Two of a drone's six arms carry a satellite antenna as well as a rotor. This is the long member of such an arm.

All distances are from the bottom of the root socket, outward:

- The root clamp grips from 0 to 38 mm, the motor pod's clamp from 323 mm to its stop at 362 mm. Both are bored to suit the part, up to 30 mm.
- A 4 mm pin enters from the left (looking outward) at 5.5 mm, another from above at 348 mm. They fix the rotor's angle.
- The antenna stands on top at 262 mm. Its cable's plug, 9.2 mm across corners, must pass from inside.
- Leads lie inside in waves and need 25 mm clear.
- Rotor lift: 118 N at 409 mm. The end may rise 5 mm.
- Rain and detergent. Price matters more than the last gram.
- 500 a year.

Bending at the root clamp's mouth decides the section: 118 N x 371 mm = 44 N m. Drawn 6061-T6 tube, 28.575 mm outside with a 0.9 mm wall, sees 83 MPa there and rises about 4 mm at the rotor. Its 26.8 mm bore leaves room for the leads. Carbon tube would weigh less but cost more.

The tube is sawn to 362 mm, so that it reaches from the socket's bottom to the pod's stop.

Two 4.1 mm holes take the pins, one in the side and one on top. They are drilled in one jig, because the angle between them sets the rotor's lean. Each goes through one wall only.

The cable's hole is 10.5 mm, on top at 262 mm. The moment there has fallen to 17 N m, so even the cut section carries only about 48 MPa nominal. Anodising protects it against detergent.

The part in CadQuery (millimetres):

```python
"""Antenna tube. z runs outward from the bottom of the root socket, -x is up and +y is left (looking outward).

ROOT_KEY_X, ANTENNA_X and MOTOR_X count from a point 12 mm (SOCKET_FROM) inboard of that bottom, POD_KEY_X from the rotor's axis.
"""

import cadquery as cq

SOCKET_FROM = 12
TUBE_D, TUBE_WALL, TUBE_L, MOTOR_X = 28.575, 0.9, 362, 421
TUBE_BORE = TUBE_D - 2 * TUBE_WALL
KEY_HOLE = 4.1
ROOT_KEY_X = 17.5
POD_KEY_X = -61
ANTENNA_X = 274
COAX_HOLE = 10.5


KEY_HOLES = (
    cq.Workplane("XZ", origin=(0, TUBE_D / 2, ROOT_KEY_X - SOCKET_FROM))
    .circle(KEY_HOLE / 2)
    .extrude(3)
    .add(
        cq.Workplane("YZ", origin=(-TUBE_D / 2, 0, MOTOR_X + POD_KEY_X - SOCKET_FROM))
        .circle(KEY_HOLE / 2)
        .extrude(3)
    )
    .combine()
)
COAX_HOLES = (
    cq.Workplane("YZ", origin=(-TUBE_D / 2, 0, ANTENNA_X - SOCKET_FROM))
    .circle(COAX_HOLE / 2)
    .extrude(4)
)


def make_arm_tube():
    return (
        cq.Workplane("XY")
        .circle(TUBE_D / 2)
        .circle(TUBE_BORE / 2)
        .extrude(TUBE_L)
        .cut(KEY_HOLES)
    )


tube = make_arm_tube().cut(COAX_HOLES)

result = tube
```
